A robot's right forearm is one servo with a hand below it, and this part covers its rear half; 2,000 a year. Measured from the elbow axis (x outward, y rearward from the middle, z up), the servo fills x ±12, y ±16 and z −33.5 to 11.5 and has M2 threads that open rearward at x ±9.3, y 12, z −14, while the front cover meets this one at y = 0 and has two screw pillars ending at y −4, at x −10, z −48 and x 11.4, z −52. The wrist leaves downward at x 2 to 13, up to 13 mm behind the middle, a flat four-wire lead enters at the upper inner corner and flexes as the elbow bends 100°, the joint's bearing lies on the axis behind the servo, and the upper arm's parts pass at y 19.3.

The servo already has threads where the cover needs support, but I don't screw into them. Two pegs stand on the servo, with 1.4 mm pins in its M2 holes, and two long screws pull front and rear covers together round it. That locates the cover with half the screws.

The screws enter from behind through tubes that reach 4 mm past the seam to the front cover's pillars. Their heads are therefore out of sight from the front.

The shell is ABS, injection moulded, 1.4 mm thick. Its gently domed back reaches 18.9 mm, which leaves 0.4 mm to the upper arm's parts. A 20.5 mm hole clears the joint's bearing. Notches in the rim pass wrist and lead, so the cover goes on with both in place. The lead's notch has its lower edge square to the wall: the wires bend over the full 1.4 mm, not over the sharp edge that a slanting cut would leave.

The part in FreeCAD (millimetres):

```python
"""Right forearm rear. It is drawn as the left one, with x outward from the elbow axis, and mirrored at the end: in the result, outward is -x."""

import math
import FreeCAD as App
import Part
from FreeCAD import Vector

LEDGE_X = (14, 30)
LEDGE_Y = 9.3
LEDGE_Z = 12
WALL, FLOOR = 1.4, 1  # covers; under a screw's head, which leaves the 2 x 8 screws 7 mm of thread
CLEAR_D = 2.2  # for 2 mm screws
CUP_D = 6.8
WELL_D = 4.4
HORN_WINDOW_D, LEAD_IN = 20.5, 0.3
FOREARM_PROFILE = ((-17.6, -56.5, 5, 0.8), (17.8, -63, 4, 1), (17, 17.2, 16.5), (-17.2, 17.2, 16.5, 1.3))
FOREARM_CROWN = (0, 260, ((-70, 17.8), (-15, 18.9), (24, 18.4)))
FOREARM_POSTS, FOREARM_JOIN = [(-10, -48), (11.4, -52)], -4
ELBOW_LEAD_GAP = ((-20, 7.5, 0), (-7, 2.5, 0), (-7, 30, 0), (-20, 30, 0))  # its lower edge, which the lead bends over, is square to the wall
Y = Vector(0, 1, 0)


def tan(degrees):
    return math.tan(math.radians(degrees))


def rectangle(u0, v0, u1, v1, radius=0):
    return ((u0, v0, radius), (u1, v0, radius), (u1, v1, radius), (u0, v1, radius))


def side(a, b, height):
    """The side from corner a to b: a point on it, its way inward, and the centre and radius of its bow."""
    start, end = Vector(a[0], height, a[1]), Vector(b[0], height, b[1])
    chord = end - start
    way = Vector(-chord.z, 0, chord.x).normalize()
    if len(a) < 4:
        return start, way, None, 0
    bow = a[3]
    radius = (chord.Length ** 2 / 4 + bow ** 2) / (2 * bow)
    return start, way, (start + end) * 0.5 + way * (radius - bow), radius


def inward(line, point):
    """The way inward from a side at a point, and the point's distance from the side."""
    start, way, centre, radius = line
    if radius:
        to_centre = centre - point
        distance = to_centre.Length
        return to_centre * (1 / distance), radius - distance
    return way, (point - start).dot(way)


def meet(before, after, point, depth):
    """The point near a corner that lies at the same depth inside both of its sides."""
    for _ in range(10):
        m, d = inward(before, point)
        n, e = inward(after, point)
        d, e = depth - d, depth - e
        det = m.x * n.z - m.z * n.x
        point = point + Vector((d * n.z - e * m.z) / det, 0, (e * m.x - d * n.x) / det)
    return point


def section(corners, inset, height):
    """A wire through corners, each rounded by its radius, moved inward by inset; a fourth number bows the next side outward."""
    sides = [side(a, b, height) for a, b in zip(corners, (*corners[1:], corners[0]))]
    rounds = []
    for i, (u, v, radius, *_) in enumerate(corners):
        depth = max(radius, inset)
        centre = meet(sides[i - 1], sides[i], Vector(u, height, v), depth)
        m, n = inward(sides[i - 1], centre)[0], inward(sides[i], centre)[0]
        reach = depth - inset
        rounds.append((reach, centre - m * reach, centre - (m + n).normalize() * reach, centre - n * reach))
    edges = []
    for line, (reach, start, middle, end), following in zip(sides, rounds, rounds[1:] + rounds[:1]):
        if reach > 1e-6:
            edges.append(Part.Arc(start, middle, end).toShape())
        target = following[1]
        if line[3]:
            halfway = (end + target) * 0.5
            way, depth = inward(line, halfway)
            edges.append(Part.Arc(end, halfway - way * (depth - inset), target).toShape())
        else:
            edges.append(Part.LineSegment(end, target).toShape())
    return Part.Wire(edges)


def crown_body(crown, inset):
    """All that lies under a doubly curved face: its ridge line, swung about an axis far below."""
    u, radius, rows = crown
    axis_y = max(height for _, height in rows) - radius
    ridge = [Vector(u, height - inset, v) for v, height in rows]
    swing = min(80, math.degrees(110 / radius))
    spline = Part.BSplineCurve()
    spline.interpolate(ridge)
    rest = Part.makePolygon([ridge[-1], Vector(u, axis_y, rows[-1][0]), Vector(u, axis_y, rows[0][0]), ridge[0]])
    face = Part.Face(Part.Wire([spline.toShape()] + rest.Edges))
    base, way = Vector(u, axis_y, 0), Vector(0, 0, -1)
    body = face.revolve(base, way, 2 * swing)
    body.rotate(base, way, -swing)
    return body


def pad(corners, height, edge=0, crown=None, inset=0, start=0, draft=1.5):
    """An outline raised along y with draft, topped flat or by a crown, its edge rounded. With inset, the room inside a wall that thick."""
    low, top = start - bool(inset), height + 1 if crown else height - inset
    body = Part.makeLoft([section(corners, inset + (y - start) * tan(draft), y) for y in (low, top)], True, True)
    if crown:
        body = body.common(crown_body(crown, inset)).Solids[0]
    if edge:
        top_face = max(body.Faces, key=lambda face: face.CenterOfMass.y)
        body = body.makeFillet(max(edge - inset, 0.5), top_face.Edges)
    return body


def opening(corners, height, start=-2):
    """A gap in a cover's rim, from the seam up to height."""
    return pad(corners, height, start=start, draft=3)


def rod(at, way, diameter, length, draft=0):
    if draft:
        return Part.makeCone(diameter / 2, diameter / 2 + length * tan(draft), length, at, way)
    return Part.makeCylinder(diameter / 2, length, at, way)


def cup(at, way, length=50):
    """A tube that carries a screw's seat down from the wall; its closed end is at."""
    return rod(at, way, CUP_D, length, 0.6)


def well(at, way, length=50, floor=FLOOR, diameter=WELL_D, hole=CLEAR_D):
    """The hollow of a cup and the hole in its floor."""
    return [rod(at + way * floor, way, diameter, length, 0.6), rod(at - way * 0.01, way, hole, floor + 1)]


def dowel(at, way, diameter, length):
    """A pin with a chamfered tip."""
    return rod(at, way, diameter, length - LEAD_IN).fuse(rod(at + way * (length - LEAD_IN), way, diameter, LEAD_IN, -45))


def peg(at, way, length=12, diameter=3.4):
    """A post that bears at a hole, and locates in it."""
    return rod(at, way, diameter, length, 0.6).fuse(dowel(at, way * -1, 1.4, 1.8))


def within(form, features):
    """Bosses and cups, ended inside the wall that they grow from."""
    return [solid for feature in features for solid in feature.common(form).Solids]


def forearm_form(inset=0):
    return pad(FOREARM_PROFILE, 19, 3.2, FOREARM_CROWN, inset)


def forearm_openings():
    return [
        opening(rectangle(1, -80, 14.6, -56.5), 13.8),  # the wrist
        opening(ELBOW_LEAD_GAP, 15),
    ]


def make_left_forearm_rear():
    posts = [Vector(x, FOREARM_JOIN, z) for x, z in FOREARM_POSTS]
    pegs = [peg(Vector(x, LEDGE_Z, -LEDGE_X[0]), Y) for x in (-LEDGE_Y, LEDGE_Y)]
    cover = forearm_form().cut(forearm_form(WALL))
    cover = cover.cut([*forearm_openings(), rod(Vector(0, 0, 0), Y, HORN_WINDOW_D, 30)])
    room = forearm_form(WALL / 2).fuse([rod(Vector(x, -6, z), Y, 7.4, 8) for x, z in FOREARM_POSTS])
    cover = cover.fuse(within(room, pegs + [cup(at, Y) for at in posts]))
    cover = cover.cut([hollow for at in posts for hollow in well(at, Y)])
    return cover.removeSplitter()


piece = make_left_forearm_rear()

result = piece.mirror(Vector(0, 0, 0), Vector(1, 0, 0))
Part.show(result)
```
